- Limits the steering of one robot wheel: it turns with the steering shaft and must meet a fixed stop just past 125° either way.
- Datum: the shaft's axis, and the top of the reducer's hub (32 mm across) as height 0.
- The shaft is 20 mm across with a flat 8.5 mm from the axis, and ends at height 3. An M16 thread goes on above it, and its nut clamps the part on the hub.
- The fixed stop is a screw head 8.5 mm across, 27 mm from the axis, from height −1 to 4. With the wheel straight it lies opposite the flat.
- The fixed reducer case lies at height −1.
- The servo can drive against the stop with 20 N m.
- Indoors, under a cover. 120 a year.

A flat cam does this job, so I laser-cut it from 4 mm S235, tumble it and zinc it. Four millimetres is more than the 3 mm of shaft that stands above the hub, so the nut presses the disc and not the shaft's end.

The lug spans 42° to each side of the flat. The screw head takes up asin(4.25 / 27) = 9°, so the free swing is 180 − 42 − 9 = 129° each way while the hole's flat lies parallel to the shaft's. The lug's radius of 31 mm carries its straight edge well past the head's middle. Elsewhere the disc has a radius of 20 mm and clears the head by 2.75 mm.

At the stop, 20 N m press the lug with about 750 N. The D-shaped hole has 0.1 mm of play and mainly sets the angle. But with the disc pushed 0.1 mm sideways, that play lets it turn by acos(8.5 / 10) − acos(8.7 / 10) = 2.2° on the shaft, and the nut drags it round as it is tightened. The swing to one side can then be only 128.9 − 2.2 = 126.7°, which is still past 125°. A lug of 44° to each side could leave only 124.7°, which is 0.3° short. The clamped faces must carry most of the knock, so the nut has to be tight.

The part in build123d (millimetres):

```python
"""Stop disc."""

from math import cos, radians, sin
from build123d import *

DRIVE_D = 20
DRIVE_FLAT = 8.5
STOP_T = 4
STOP_R = 27
LUG_R = 31
LUG_HALF = 42


def both(size, about=0):
    return (about - size, about + size)


def d_hole(d, flat, play, start, end):
    with BuildSketch(Plane.XY.offset(start)) as hole:
        Circle(d / 2 + play)
        with Locations((flat + play + 5, 0)):
            Rectangle(10, d, mode=Mode.SUBTRACT)
    extrude(hole.sketch, end - start, mode=Mode.SUBTRACT)


with BuildPart() as disc:
    with BuildSketch():
        Circle(LUG_R)
        Polygon((0, 0), *[(2 * LUG_R * cos(radians(a)), 2 * LUG_R * sin(radians(a))) for a in both(LUG_HALF)], align=None, mode=Mode.INTERSECT)
        Circle(STOP_R - 7)
    extrude(amount=STOP_T)
    d_hole(DRIVE_D, DRIVE_FLAT, 0.1, 0, STOP_T)

result = disc.part
```
